- Holds one mains rectifier flat against an aluminium case wall, which cools it. Four per unit, 1600 a year.
- Datum: wall face y 0, circuit board's top z 0, rectifier's centre line x 0.
- The rectifier's body is 15.9 mm wide and runs from z 8 to 29. With its insulating pad its front face is at y 5.3. Live leads leave its lower end.
- The pad covers the wall up to z 33.
- An M3 stud stands out 4.5 mm from the wall at z 43 and takes a 2.4 mm nut.
- The next rectifiers are 24 mm away on either side.
- The joint warms and cools with every use and must stay pressed.

A rigid bar would loosen as the pad settles, so this is a spring: a strip of half-hard 301 stainless, 0.61 mm thick and 15 mm wide. It is cut from strip and formed with simple tools, at an inner radius of 2.5 mm, four times the thickness, so that hard steel doesn't crack.

A flat foot with a 3.4 mm hole lies on the wall above the pad. From there the strip steps out to y 9.3, over the rectifier's top edge, and slopes back to a rounded crest near z 17, close to the middle of the body. The crest presses on a line and can't dig in. Below it the end turns outward, so its cut edge stays off the body. It ends 4.8 mm above the live leads.

Clip and nut take 3 mm of the stud's 4.5. The free crest stands at about y 3.28, so the body raises it 2 mm. The strip gives about 10 N per mm at the crest, so it presses with about 20 N, which is what a rectifier of this size wants. A body 0.2 mm thinner costs 2 N of that. With its free crest at y 5.17, just short of the body's face, the clip would be raised only 0.13 mm and press with 1.3 N, and the thinner body wouldn't be touched at all.

The lift stresses the strip to about 500 MPa beside the nut, so the steel is half-hard, which yields near 760 MPa. The rectifier's temperature must still be measured.

CAD program (OpenSCAD, mm):

```openscad
// Wall clip.

$fn = 96;

M3_CLEAR = 3.4;
CLIP_Z = 43;
CLIP_T = 0.61;  // half-hard 301 stainless
CLIP_R = 2.5;  // inner bend radius
CLIP_W = 15;
WALL_CLIP = [[CLIP_T / 2, CLIP_Z + 5], [CLIP_T / 2, 35.5], [10, 33], [3.2, 17], [6, 13]];  // free; the rectifier lifts the crest 2 mm
eps = 0.01;

// Unit normal to the left of the way from a to b.
function left(a, b) = [a.y - b.y, b.x - a.x] / norm(b - a);

// One side of a bent strip: k = 1 for the left, -1 for the right.
function side(points, t, r, k) =
    let (last = len(points) - 1)
    [for (i = [0 : last])
        let (
            p = points[i],
            m = left(points[max(i - 1, 0)], points[max(i, 1)]),
            n = left(points[min(i, last - 1)], points[min(i + 1, last)]),
            turn = atan2(cross(m, n), m * n),
            s = sign(turn),
            centre = p + s * (m + n) * (r + t / 2) / (1 + m * n),
            radius = r + t / 2 - s * k * t / 2,
            start = atan2(m.y, m.x),
            steps = max(1, ceil($fn * abs(turn) / 360))
        )
        each s == 0
            ? [p + k * m * t / 2]
            : [for (j = [0 : steps])
                let (a = start + turn * j / steps)
                centre - s * radius * [cos(a), sin(a)]]
    ];

// The section of a bent strip along its centre line.
module strip(points, t, r) {
    rights = side(points, t, r, -1);
    lefts = side(points, t, r, 1);
    polygon(concat(rights, [for (i = [len(lefts) - 1 : -1 : 0]) lefts[i]]));
}

difference() {
    rotate([90, 0, 90])
        linear_extrude(CLIP_W, center = true)
            strip(WALL_CLIP, CLIP_T, CLIP_R);
    translate([0, -eps, CLIP_Z])
        rotate([-90, 0, 0])
            cylinder(h = CLIP_T + 2 * eps, d = M3_CLEAR);
}
```
